- One sheet of the iron pack in a two-pole DC motor's rotor. The pack is 30 mm long and turns at 3,600 rpm.
- The pack goes on a solid steel shaft, 8.02 mm over its knurl.
- It turns between magnets with a 33 mm bore. Each pole spans 130° and gives about 0.5 mWb.
- Twelve coils: each slot takes 54 wires of 0.45 mm and a 0.2 mm paper liner. The wires enter from outside.
- A moulded insulator at each end has two 1.5 mm pegs, 2 mm long, on opposite sides 6.1 mm from the axis.
- The pack must be handled and pressed on as one block.
- 600,000 sheets a year, for 10,000 packs.

The field in the rotor goes through 60 cycles a second, so the iron must be thin sheet. At 600,000 a year a progressive die is the obvious way. I use 0.5 mm M400-50A.

- A 32 mm outside leaves a 0.5 mm air gap.
- Teeth are 2.2 mm wide. About 4.3 of them face a pole, so 0.5 mWb over 4.3 × 2.2 × 30 mm is near 1.8 T.
- Each slot has about 27 mm² for 8.6 mm² of copper, the enamel and the liner. A 2 mm mouth lets the wire in, and 0.75 mm corners spare the paper.
- The yoke is 3.5 mm deep. Alone it would see 2.4 T, so it relies on the steel shaft to share the flux.
- Four half-sheared pegs, 1.5 mm across and 0.25 high, lock each sheet to the next in the die. They and the two 1.6 mm insulator holes lie behind teeth, clear of the slots.
- With pegs on all sixty sheets, each pack would lock to the next. So the die gives these four punches a longer stroke on one sheet in sixty, the end one on the pegs' side. That sheet has four 1.48 mm holes right through and no pegs. Its neighbour's pegs grip in the holes as they would in pits, and the next pack has nothing to lock to. The program builds both sheets; its result is the one with pegs, 59 in each pack.

The model, in CadQuery:

```python
"""Lamination. The die presses each sheet's pits onto the pegs of the one before, and gives out packs of sixty."""

import math
import cadquery as cq

PRESS = 0.02
ROTOR_D = 32
SLOTS = 12
LAMINATION_T = 0.5
ROTOR_SHAFT_D = 8
YOKE_R, INTERLOCK_ANGLES, INTERLOCK_D, INTERLOCK_H = 6.1, (60, 120, 240, 300), 1.5, 0.25  # half-sheared pegs lock each sheet to the next
CLOCK_HOLE = 1.6
TOOTH_W, TOOTH_TIP, SLOT_ROOT_D, SLOT_MOUTH, SLOT_CORNER = 2.2, 1, 15, 2, 0.75


def polar(r, angle):
    return r * math.cos(math.radians(angle)), r * math.sin(math.radians(angle))


def rotor_slots(inset=0, mouths=True):
    """The twelve slots between parallel-sided teeth, made smaller all round by inset."""
    teeth = (
        cq.Workplane("XY")
        .polarArray(ROTOR_D / 3, 0, 360, SLOTS)
        .rect(ROTOR_D / 3, TOOTH_W + 2 * inset)
        .extrude(LAMINATION_T)
    )
    slots = (
        cq.Workplane("XY")
        .circle(ROTOR_D / 2 - TOOTH_TIP - inset)
        .circle(SLOT_ROOT_D / 2 + inset)
        .extrude(LAMINATION_T)
        .cut(teeth)
        .edges("|Z")
        .fillet(SLOT_CORNER - inset)
    )
    if mouths:
        slots = slots.union(
            cq.Workplane("XY")
            .polarArray(ROTOR_D / 2 - TOOTH_TIP, 180 / SLOTS, 360, SLOTS)
            .rect(4 * TOOTH_TIP, SLOT_MOUTH)
            .extrude(LAMINATION_T)
        )
    return slots


def make_lamination(end=False):
    """The end sheet on the pegs' side, one in sixty, is punched right through and has no pegs, so that the packs part."""
    lamination = (
        cq.Workplane("XY")
        .circle(ROTOR_D / 2)
        .circle(ROTOR_SHAFT_D / 2)
        .polarArray(YOKE_R, 0, 360, 2)
        .circle(CLOCK_HOLE / 2)
        .extrude(LAMINATION_T)
        .cut(rotor_slots())
    )
    interlocks = cq.Workplane("XY").pushPoints([polar(YOKE_R, a) for a in INTERLOCK_ANGLES])
    if not end:
        lamination = lamination.union(interlocks.circle(INTERLOCK_D / 2).extrude(LAMINATION_T + INTERLOCK_H))
    pits = (
        cq.Workplane("XY")
        .pushPoints([polar(YOKE_R, a) for a in INTERLOCK_ANGLES])
        .circle((INTERLOCK_D - PRESS) / 2)
        .extrude(LAMINATION_T if end else INTERLOCK_H)
    )
    return lamination.cut(pits)


lamination, end_lamination = make_lamination(), make_lamination(end=True)

result = lamination  # 59 of the sixty; end_lamination is the other
```
